A robot's left forearm needs its front shell. Datum: the forearm's axis at elbow height; x outward, y back, z up.

Above, the elbow's neck ends at z = −34, 58 mm across, and the forearm turns ±120° against it. Inside are a servo 40 mm across, from z −39 to −65, and an aluminium frame that runs down the outer side, 30 mm wide and out to x = 39 at most. The frame has M2.5 threads facing outward at (37, −8, −84) and (37, −8, −118).

The wrist turns ±60° about x at z = −162. It is 58 mm across there and fills x = ±32.

Two more shells join yours: the rear one at y = 0.5, and a removable inner one at x = −37.5 that also covers the inner side of the wrist, from z = −136 down. Both are fixed to yours near z −74 and −116.

Knocks and handling only, indoors. 40 a year.

The shell is a thin, rounded box that grows out of a round neck, so I print it in PA12 with a 2.2 mm wall, thinned to 1.5 mm at the neck's rim to clear the frame, then fill, sand and paint it. It starts 1 mm below the elbow's neck and is round there, so the turning seam stays even.

At the wrist it has to get out of the way. From z = −132 down, everything between x = −33 and 32.8 is cut out, which leaves 0.8 mm beside the wrist on the outer side. Only an outer cheek runs on, over the frame, and ends in a round of 26 mm about the wrist's axis.

Two M2.5 screws hold it to the frame through bosses. For its neighbours it has pilot holes for tapping screws: two from behind for the rear shell, two from the inner side for the removable one. Where the seam at x = −37.5 cuts the curved wall at a slant, the edge is trimmed to about 0.8 mm, so it doesn't end in a feather.

The model, in CadQuery:

```python
"""Left forearm front."""

import math
import cadquery as cq

WRIST_DROP = 162
CLEARANCE = {2: 2.4, 2.5: 2.9, 3: 3.4, 4: 4.5, 5: 5.5, 6: 6.6}
SOCKET_HEAD = {2: 3.8, 2.5: 4.5, 3: 5.5, 4: 7, 5: 8.5, 6: 10}  # ISO 4762
TAPPING_LENGTH = 9.5
TAPPING_PILOT = 1.7
TAPPING_FLOOR = 3
TAPPING_CLEARANCE = 2.5  # for its shank
TIE_BOSS = 7.6
RIM_LAND = 0.8  # where a printed wall is cut at a slant, it ends so thick
THIN_WALL = 2.2
SEAM_GAP = 0.5
FOREARM_SEAM, FOREARM_NECK_D = 34, 58
FOREARM_ROWS = [(35, -29, 29, -29, 29, 2), (41, -31, 31, -30, 30, 2.2), (49, -38, 38, -32, 32, 3.2), (62, -42, 42, -33, 33, 5), (120, -43, 43, -31, 31, 6),
                (188, -43, 43, -26, 26, 6)]
FOREARM_POSTS = [(-8, -84), (-8, -118)]
FOREARM_COVER_X, FOREARM_COVER_Y = -37.5, -13  # the seam of the inner cover, and its screws
WRIST_WINDOW = (66, 30)


def section(x, y0, y1, z0, z1, n):
    """A superellipse across the limb: n is 2 for an ellipse and 6 for a rounded box."""
    y, half, mid, edges = (y0 + y1) / 2, (y1 - y0) / 2, (z0 + z1) / 2, []
    for high in (z1 - mid, z0 - mid):
        turns = [k * math.pi / 400 for k in range(401)]
        rise = [abs(math.sin(t)) ** (2 / n) if 0 < k < 400 else 0 for k, t in enumerate(turns)]
        fine = [cq.Vector(y + half * math.copysign(abs(math.cos(t)) ** (2 / n), math.cos(t)), -(mid + high * r), -x) for t, r in zip(turns, rise)]
        run = [0]
        for a, b in zip(fine, fine[1:]):
            run.append(run[-1] + (b - a).Length)
        points = [fine[0]]
        for k in range(1, 12):
            s = run[-1] * k / 12
            i = sum(length <= s for length in run) - 1
            points.append(fine[i] + (fine[i + 1] - fine[i]) * ((s - run[i]) / (run[i + 1] - run[i])))
        points.append(fine[-1])
        ways = [cq.Vector(0, -way * high, 0).normalized() * (run[-1] / 12) for way in (1, -1)]
        edges.append(cq.Edge.makeSpline(points, tangents=ways, parameters=list(range(13)), scale=False))
    return cq.Wire.assembleEdges(edges)


def barrel_rows(row, depth, tuck):
    """Rows that close an end as a barrel about the joint's axis, with its corners tucked in."""
    x, y0, y1, z0, z1, n = row
    mid = (z0 + z1) / 2
    return [(x + depth * (1 - math.sqrt(1 - f * f)), y0 + tuck * (1 - f) ** 2, y1 - tuck * (1 - f) ** 2, mid + (z0 - mid) * f, mid + (z1 - mid) * f, n)
            for f in (0.12, 0.2, 0.3, 0.4, 0.5, 0.6, 0.7, 0.8, 0.87, 0.93, 0.97, 0.99, 1)]


def even(rows):
    """Rows at even steps, on curves that pass through the given ones without overshoot."""
    steps = [math.hypot(b[0] - a[0], max(abs(v - u) for u, v in zip(a[1:5], b[1:5]))) for a, b in zip(rows, rows[1:])]
    rates = [[(v - u) / h for u, v in zip(a, b)] for a, b, h in zip(rows, rows[1:], steps)]
    slopes = [rates[0], *([2 * p * q / (p + q) if p * q > 0 else 0 for p, q in zip(a, b)] for a, b in zip(rates, rates[1:])), rates[-1]]
    out, count = [], max(round(sum(steps) / 15), 26)
    for i in range(count):
        s, k = i * sum(steps) / (count - 1), 0
        while k < len(steps) - 1 and s > steps[k]:
            s, k = s - steps[k], k + 1
        t, h = s / steps[k], steps[k]
        out.append([(1 + 2 * t) * (1 - t) ** 2 * a + t * (1 - t) ** 2 * h * p + t * t * (3 - 2 * t) * b + t * t * (t - 1) * h * q
                    for a, b, p, q in zip(rows[k], rows[k + 1], slopes[k], slopes[k + 1])])
    return out


def limb(rows, wall, bottom, tuck):
    """A smooth body down through rows; bottom is the radius of its barrel end. With a wall: the room inside, which runs out of the open end."""
    if wall:
        near = [(rows[max(k - 1, 0)], rows[min(k + 1, len(rows) - 1)]) for k in range(len(rows))]
        rows = [(r[0], *(r[i] + wall * math.hypot(1, (b[i] - a[i]) / (b[0] - a[0])) * (1 if i % 2 else -1) for i in range(1, 5)), r[5]) for r, (a, b) in zip(rows, near)]
    first, *between, last = rows
    first = (first[0] - (1 if wall else 0), *first[1:])
    last = (last[0] - wall, *last[1:])
    rows = [first, *between, *reversed(barrel_rows(last, wall - bottom, tuck))]
    return cq.Workplane(obj=cq.Solid.makeLoft([section(*row) for row in even(rows)]))


POST_FLOOR, REACH = 3, 90
ARM_SEAM = 0.5
FOREARM_BACK = 37
FOREARM_TIES = [(-33, -74), (-33, -116)]
FOREARM_COVER_SCREWS = [(FOREARM_COVER_Y, z) for _, z in FOREARM_TIES]


def forearm_body(wall=0):
    return limb(FOREARM_ROWS, wall, bottom=26, tuck=6)


post_plane = cq.Workplane("YZ", origin=(FOREARM_BACK, 0, 0))
screw_plane = cq.Workplane("YZ", origin=(FOREARM_COVER_X, 0, 0))

# The room inside; what is taken out of it stands as bosses on the cover
inside = forearm_body(THIN_WALL)
neck = cq.Workplane("XY", origin=(0, 0, -FOREARM_SEAM - 8)).circle((FOREARM_NECK_D - 3) / 2).extrude(8)
room = (
    inside.union(neck)
    .cut(post_plane.pushPoints(FOREARM_POSTS).circle((SOCKET_HEAD[2.5] + 3.6) / 2).extrude(REACH))
    .cut(cq.Workplane("XZ").pushPoints(FOREARM_TIES).circle(TIE_BOSS / 2).extrude(REACH, both=True))
    .cut(screw_plane.workplane(offset=-10).pushPoints(FOREARM_COVER_SCREWS).circle((TIE_BOSS - 1) / 2).extrude(14))
)

# The window round the wrist
width, rise = WRIST_WINDOW
x0, x1, z0, z1 = -width / 2, width / 2 - 0.2, -230, rise - WRIST_DROP
window = (
    cq.Workplane("XZ")
    .center((x0 + x1) / 2, (z0 + z1) / 2)
    .rect(x1 - x0, z1 - z0)
    .extrude(60, both=True)
    .edges("|Y")
    .fillet(4)
)

# The back half
back = cq.Workplane("XZ", origin=(0, ARM_SEAM, 0)).rect(800, 800).extrude(-200)

# The inner side, and the whole of the cheek that it ends in
cheek = WRIST_WINDOW[1] - WRIST_DROP - 4
inner_zone = (
    cq.Workplane("XZ")
    .polyline([(-60, 0), (FOREARM_COVER_X, 0), (FOREARM_COVER_X, cheek + SEAM_GAP), (0, cheek + SEAM_GAP), (0, -230), (-60, -230)])
    .close()
    .extrude(60, both=True)
)

cover = forearm_body().cut(room).cut(window).cut(back).cut(inner_zone)

# Screws into the frame
cover = cover.cut(post_plane.pushPoints(FOREARM_POSTS).circle(CLEARANCE[2.5] / 2).extrude(REACH))
cover = cover.cut(post_plane.workplane(offset=POST_FLOOR).pushPoints(FOREARM_POSTS).circle(SOCKET_HEAD[2.5] / 2 + 0.3).extrude(REACH - POST_FLOOR))

# Tapping screws that draw one cover onto another
depth = TAPPING_LENGTH - TAPPING_FLOOR + 1
cover = cover.cut(cq.Workplane("XZ").pushPoints(FOREARM_TIES).circle(TAPPING_CLEARANCE / 2).extrude(-TAPPING_FLOOR))
cover = cover.cut(cq.Workplane("XZ").pushPoints(FOREARM_TIES).circle(TAPPING_PILOT / 2).extrude(depth))
cover = cover.cut(screw_plane.pushPoints(FOREARM_COVER_SCREWS).circle(TAPPING_PILOT / 2).extrude(depth))

# Takes the feather edge off the wall that is cut at a slant, along the cover's room
land_x, land_z = FOREARM_COVER_X + RIM_LAND, FOREARM_TIES[0][1] + TIE_BOSS
corners = [cq.Vector(land_x, y, z) for y, z in ((-40, land_z), (40, land_z), (40, 0), (-40, 0))]
sheet = cq.Face.makeFromWires(cq.Wire.makePolygon(corners, close=True))
for face in sheet.intersect(inside.val()).Faces():
    start = face.translate(cq.Vector(-2 * RIM_LAND, 0, 0))
    cover = cover.cut(cq.Workplane(obj=cq.Solid.extrudeLinear(start, cq.Vector(4 * RIM_LAND, 0, 0))))

result = cover
```
